A floor robot's brush deck rises and sinks on two parallel arms, one above the other, which keep it level. Design the arm.

- It joins two brackets, one on the chassis and one on the deck. Each has upright cheeks whose outer faces are 106 mm apart.
- Pivots: 70 mm apart; at each, an 8 mm shoulder screw with a 7 mm shoulder enters each cheek from outside.
- Bushes: 8 × 10 mm, 5.5 mm long, with a flange 1 mm thick.
- Seen from the chassis pivot, the chassis cheeks end 12 mm toward the deck and the deck's cheeks begin at 56 mm.
- The second arm works 25 mm above. Both swing from 13° below level to 6.6° above.
- The underside of the chassis plate is 17 mm above the upper arm's chassis pivots.
- Floor drag of 21 N, acting 122 mm below the upper pivots, loads the lower arm with 21 × 122 / 25, or about 100 N, along its length.
- Wet, with detergent; 4,000 a year.

The two sides must swing together, or the deck would twist, so both links and the web between them are one piece. It is 2 mm stainless 304, laser-cut and bent, since it works in spray.

Each link is 16 mm wide with round ends. At a bush seat (16 − 10) × 2 = 12 mm² remains, and half of 100 N gives 4 MPa there. Load doesn't set the size; room for the 10 mm seats does. These are reamed in line after bending, so that bending errors don't tilt the bushes.

The inner faces are 109.5 mm apart. Less the flanges, that leaves 0.75 mm of play each way for scatter in the bent widths.

The web is only 18 mm long, from 17 to 35 mm along the arm, which keeps it between the two brackets. Its top is 12.5 mm above the pivots, about 4 mm below the upper arm at full droop. The chassis plate is closer: at full lift, 6.6° above level, the upper arm's web reaches 35 × sin 6.6° + 12.5 × cos 6.6° = 16.4 mm above its chassis pivots, which leaves 0.6 mm. The web must not be made higher.

The part in OpenSCAD (millimetres):

```openscad
// Lift arm.
// Two links and the web that ties them; the origin lies between the chassis pivots.

$fn = 96;
eps = 0.01;

CHEEK_HALF = 53;
ARM_L = 70;
ARM_W = 16;
ARM_T = 2;
PIVOT_L = 7;
BUSH_D = 10;
BUSH_L = 5.5;
PIVOT_PLAY = (PIVOT_L - BUSH_L) / 2;  // each way along the pivot, for the scatter of the bent widths

ARM_HALF = CHEEK_HALF + PIVOT_PLAY + 1 + ARM_T;
ARM_WEB = ARM_W / 2 + 2 * ARM_T + 0.5;

half = ARM_W / 2;
top = ARM_WEB;

// Upright outline with its two top corners rounded.
module arch(half_width, bottom, top, radius) {
    hull() {
        for (side = [-1, 1])
            translate([side * (half_width - radius), top - radius])
                circle(radius);
        translate([-half_width, bottom])
            square([2 * half_width, 1]);
    }
}

// Section of bent sheet; the inner radius is one thickness.
module strip(thickness) {
    difference() {
        arch(ARM_HALF, -half - 1, top, 2 * thickness);
        arch(ARM_HALF - thickness, -half - 2, top - thickness, thickness);
    }
}

module slot(length, width) {
    hull()
        for (side = [-1, 1])
            translate([side * (length - width) / 2, 0])
                circle(d = width);
}

// Outline of the links and the web in y and z, with the pivot holes.
module side_profile() {
    difference() {
        union() {
            translate([ARM_L / 2, 0])
                slot(ARM_L + ARM_W, ARM_W);
            translate([17, 0])
                square([35 - 17, top + 1]);
        }
        for (y = [0, ARM_L])
            translate([y, 0])
                circle(d = BUSH_D);
    }
}

module lift_arm() {
    intersection() {
        translate([0, ARM_L + half + eps, 0])
            rotate([90, 0, 0])
                linear_extrude(ARM_L + ARM_W + 2 * eps)
                    strip(ARM_T);
        rotate([90, 0, 90])
            linear_extrude(2 * (ARM_HALF + 1), center = true)
                side_profile();
    }
}

lift_arm();
```
